A drive caddy's handle also plugs the drive in and out, against 60 N, with 25 N from the hand. Its upright pivot, a 2.9 pin, is the datum. The bay's wall starts 5.7 to the right and is 1 thick; two slots in it, at heights 0-4 and 21.8-25.8, begin level with the pivot, and the wall's front face is 2.5 forward. A fixed hub of 3.8 radius fills the height between 3.7 and 22.1. The fixed front's seat is 6 forward, and its latch housing ends 76.7 to the left. From there a latch nose, 11.6 high and centred 11.2 up, reaches to 75.0 left; its rear face is 7.55 forward, and it must hold a 30 N tug. Air, 0.7 l/s, passes through the handle into a duct in the fixed front (the bezel), whose mouth in the seat spans 19.2 to 72.4 left at heights 1.9-23.3. The seat is also open behind the nose, from 74.3 left outward at heights 4.6-17.8. The handle opens 55 degrees and carries a 14 x 8 label. Yearly number: 300,000.

Claws of this size carry 30 N each. Taken 5 mm out at the tip, that gives 150 / 3.7 = 41 MPa at a neck of about 2.7 x 2.9, too near the yield of a moulded plastic. I use die-cast zinc, painted.

Two ears, 3.4 thick at the root, straddle the hub and are reamed in line to 3.0. Each has a claw that pulls on the slot's front edge and a heel that pushes on the wall's face, for about 6 mm of travel either way. Both faces lean, by 17 and 20 degrees, so that they don't wedge. Open, the claws fold inside the wall.

The bar runs to the latch, 76.2 from the pivot, so near the shut position the hand needs 60 x 6.7 / 76.2 = 5.3 N. Its tip has three teeth that lap the nose by 1.2. Their front faces are square, so a tug can't push the nose aside; their backs are bevelled for closing. Four windows, 11 x 16.5, pass the air. The label field is sunk 0.3, with a hollow behind it.

CAD program (CadQuery, mm):

```python
"""Lever. x = 0 lies 48.5 left of the pivot and y = 0 lies 12.5 behind it; y runs to the rear, and z is the brief's height."""

from math import radians, tan
import cadquery as cq

SIDE_X = 53.9
HEIGHT = 25.5
RIGHT_X = 54
SHUT_OFF, WALL, PLAY = 3, 1.5, 0.2
FACE_Y = -23.3
SEAT_Y = -18.5
INNER_Y = FACE_Y + WALL
CREASE_Z, CHIN_Z, BROW_Y, MID_Z = 18, 2.4, -19.3, 13
FACE_X = (-51.9, 51.3)
SPLIT_X = -28.2
SPLIT_TOP_X = -22.2
PIVOT = (48.5, -12.5)
HUB_R, EAR_T, LEVER_LOW = 3.8, 3.4, 0.3
TIP_X, NECK_X, HEEL_X, CLAW_X, CLAW_Y = SPLIT_X + 0.5, 52.8, 55.4, 57.6, -12.5
VENT_X, VENT_PITCH, VENT = 2.7, 13, (11, 16.5)
PLATEAU_Y, FRAME_Y = -24.7, -16.7
PLATEAU = [(-24.8, 3), (30, 3), (30, 19.5), (26.5, 23), (-21.3, 23), (-24.8, 19.5)]
PLATEAU_FOOT = [(-37, -1), (38, -1), (38, 15.5), (28, HEIGHT), (-25.5, HEIGHT), (-37, 14)]
BAY_X, BAY_WALL, LAND = RIGHT_X + PLAY, 1, 2.5
CLAW_LEAN, HEEL_LEAN = 17, 20
CLAW_FACE = [(x, CLAW_Y + PLAY - (x - BAY_X - BAY_WALL) * tan(radians(CLAW_LEAN))) for x in (NECK_X, CLAW_X)]
HEEL_FACE = [(x, CLAW_Y - LAND - 2 * PLAY - (x - BAY_X) * tan(radians(HEEL_LEAN))) for x in (HEEL_X - PLAY, NECK_X)]
CLAW = [(HEEL_X - 0.1, SEAT_Y), *HEEL_FACE, *CLAW_FACE, (CLAW_X, -10.2), (CLAW_X - 1.2, PIVOT[1] + HUB_R)]
HEEL_Z, HEEL_RELIEF = (5, 19.5), 2  # the bar's end is relieved between the heels
LABEL_AT = (41.5, 10.5)
LABEL = (14, 8)
LABEL_CORNER = 1.2
LABEL_DEPTH = 0.3
TOOTH_W, TOOTH_PITCH, TOOTH_Y, TOOTH_BACK, LATCH_H = 2.6, 4.4, -19.6, -17.6, 14.8
PIN_HOLE_D = 3
PIN_HEAD_D = 3.8
BUTTON_Z = 11.2
OVERLAP = 1.2


def between(u0, u1, v0, v1):
    return [(u0, v0), (u1, v0), (u1, v1), (u0, v1)]


def around(u, v, width, height):
    return between(u - width / 2, u + width / 2, v - height / 2, v + height / 2)


def shape(corners, radius=0):
    sketch = cq.Sketch().face(cq.Wire.makePolygon([cq.Vector(u, v) for u, v in corners], close=True))
    return sketch.vertices().fillet(radius) if radius else sketch


def prism(plane, corners, start, end, radius=0, draft=0):
    """An outline extruded between two offsets from a plane; with draft it narrows toward the end."""
    return cq.Workplane(plane).workplane(offset=start).placeSketch(shape(corners, radius)).extrude(end - start, taper=draft)


def drawn(corners, y0, y1, radius=0, draft=0):
    """A moulded feature with an outline in x and z, which narrows from y0 to y1."""
    return prism("XZ", corners, -y0, -y1, radius, draft)


def face_block(inset=0, low=0):
    """The profile that bezel and lever share: a sloping brow, an upright face and a chamfered chin."""
    profile = [(BROW_Y, HEIGHT), (FACE_Y, CREASE_Z), (FACE_Y, CHIN_Z), (FACE_Y + CHIN_Z - low, low)]
    side = shape([(y + inset, z) for y, z in profile] + [(1, low), (1, HEIGHT)]).vertices("<X").fillet(1.5)
    return cq.Workplane("YZ").placeSketch(side).extrude(2 * SIDE_X, both=True)


def latch_recess():
    """The room in the lever's tip for the catch's nose; its faces are square, so that a pull can't cam the catch out."""
    recess = prism("YZ", between(INNER_Y - PLAY, TOOTH_Y, BUTTON_Z - LATCH_H / 2, BUTTON_Z + LATCH_H / 2), TIP_X, TIP_X + OVERLAP + 1)
    return recess.faces(">X").edges().fillet(0.4)


def lever_vents():
    """Four panes; the outer two have their upper outer corner cut off."""
    w, h, c = VENT[0] / 2, VENT[1] / 2, 2.2
    left = [(-w, -h), (w, -h), (w, h), (c - w, h), (-w, h - c)]
    middle = around(0, 0, *VENT)
    right = [(-w, -h), (w, -h), (w, h - c), (w - c, h), (-w, h)]
    vents = cq.Workplane()
    for i, pane in enumerate((left, middle, middle, right)):
        x = VENT_X + (i - 1.5) * VENT_PITCH
        vents = vents.add(drawn([(x + u, MID_Z + v) for u, v in pane], PLATEAU_Y, FRAME_Y, 1, 2))
    return vents


def lever_hollows():
    """The hollow behind the label field, and the gaps and lead-in of the three latch teeth."""
    hollows = (
        drawn(between(30.5, 51, 4, 21.5), SEAT_Y, FACE_Y, 1, SHUT_OFF)
        .intersect(face_block(1.7))
        .edges()
        .filter(lambda e: e.BoundingBox().ymax < SEAT_Y - 0.1 and not (e.Length() > 18 and 5 < e.Center().z < 20))
        .fillet(0.4)
    )
    for side in (-1, 1):
        gap = around(TIP_X, BUTTON_Z + side * TOOTH_PITCH / 2, 2 * OVERLAP + 1, TOOTH_PITCH - TOOTH_W)
        hollows = hollows.union(drawn(gap, TOOTH_BACK, TOOTH_Y - 0.1, draft=SHUT_OFF))
    lead_in = [(TIP_X - 0.3, TOOTH_BACK), (TIP_X - 0.3, TOOTH_Y), (TIP_X + OVERLAP, TOOTH_BACK)]
    return hollows.union(prism("XY", lead_in, BUTTON_Z - LATCH_H / 2, BUTTON_Z + LATCH_H / 2))


def label_outline(grow=0):
    """The label's lower corners are cut off."""
    w, h, c = LABEL[0] / 2 + grow, LABEL[1] / 2 + grow, LABEL_CORNER
    return [(c - w, -h), (w - c, -h), (w, c - h), (w, h), (-w, h), (-w, c - h)]


def ear_wedge(low, high, draft):
    """A wedge that runs to the rear and to the right, and narrows in height on the way."""
    slant = cq.Plane(origin=(PIVOT[0] - HUB_R, SEAT_Y, 0), xDir=(1, 1, 0), normal=(1, -1, 0))
    start, end = -0.5, 18
    rise = (end - start) * tan(radians(draft))
    profile = [(start, low), (end, low + rise), (end, high - rise), (start, high)]
    return cq.Workplane(slant).polyline(profile).close().extrude(15, both=True)


(px, py), relief = PIVOT, HEEL_X - HEEL_RELIEF
ears = (
    cq.Workplane("XY")
    .polyline([(px - HUB_R - 0.1, SEAT_Y), *CLAW, (px - HUB_R, py + HUB_R)])
    .close()
    .extrude(HEIGHT)
    .edges(cq.selectors.NearestToPointSelector((px - HUB_R, py + HUB_R, HEIGHT / 2)))
    .fillet(HUB_R)
    .edges("|Z")
    .edges(cq.selectors.BoxSelector((px + HUB_R, SEAT_Y + 1, 0), (CLAW_X + 1, 0, HEIGHT)))
    .fillet(0.5)
)
# Their flat faces fall away both to the rear and to the right
ears = ears.intersect(ear_wedge(LEVER_LOW, HEIGHT, 1)).cut(ear_wedge(LEVER_LOW + EAR_T, HEIGHT - EAR_T, -2.4))

# The bar, with a raised field round the vents
plateau = (
    cq.Workplane("XZ", origin=(0, BROW_Y, 0))
    .placeSketch(shape(PLATEAU_FOOT), shape(PLATEAU).moved(cq.Location(cq.Vector(0, 0, BROW_Y - PLATEAU_Y))))
    .loft(ruled=True)
)
outline = [(TIP_X, LEVER_LOW), (HEEL_X, LEVER_LOW), (HEEL_X, HEEL_Z[0]), (relief, HEEL_Z[0] + HEEL_RELIEF), (relief, HEEL_Z[1] - HEEL_RELIEF),
           (HEEL_X, HEEL_Z[1]), (HEEL_X, HEIGHT), (SPLIT_TOP_X + 0.6, HEIGHT), (TIP_X, CREASE_Z - 0.1)]
lever = face_block(low=LEVER_LOW).union(plateau).intersect(drawn(outline, SEAT_Y, PLATEAU_Y, 0.4, 1))
lever = lever.cut(prism("XY", [(FACE_X[1], FACE_Y), (HEEL_X, FACE_Y), (HEEL_X, BROW_Y - 0.3)], 0, HEIGHT))

# The vents' frame reaches into the bezel's duct
lever = lever.union(drawn(around(VENT_X, MID_Z, 3 * VENT_PITCH + VENT[0] + 2, VENT[1] + 2.8), SEAT_Y, FRAME_Y, 1, SHUT_OFF))
lever = lever.cut(lever_vents())

# Label field
label_field = drawn(label_outline(0.3), FACE_Y, FACE_Y + LABEL_DEPTH, 0.8, 5)
lever = lever.cut(label_field.translate((LABEL_AT[0], 0, LABEL_AT[1])))

# Latch teeth
lever = lever.union(drawn(around(TIP_X + 1, BUTTON_Z, 1.2, 2 * TOOTH_PITCH + TOOTH_W), SEAT_Y, TOOTH_BACK, draft=SHUT_OFF))
lever = lever.cut(lever_hollows()).cut(latch_recess())
lever = lever.union(ears)

# Countersunk hole for the pin
hole_r, head_r, head_z = PIN_HOLE_D / 2, PIN_HEAD_D / 2, HEIGHT - 0.1
pin_hole = (
    cq.Workplane("XZ", origin=(px, py, 0))
    .polyline([(0, -1), (hole_r, -1), (hole_r, head_z - (head_r - hole_r)), (head_r, head_z), (head_r, HEIGHT + 1), (0, HEIGHT + 1)])
    .close()
    .revolve(360, (0, 0, 0), (0, 1, 0))
)
result = lever.cut(pin_hole)
```
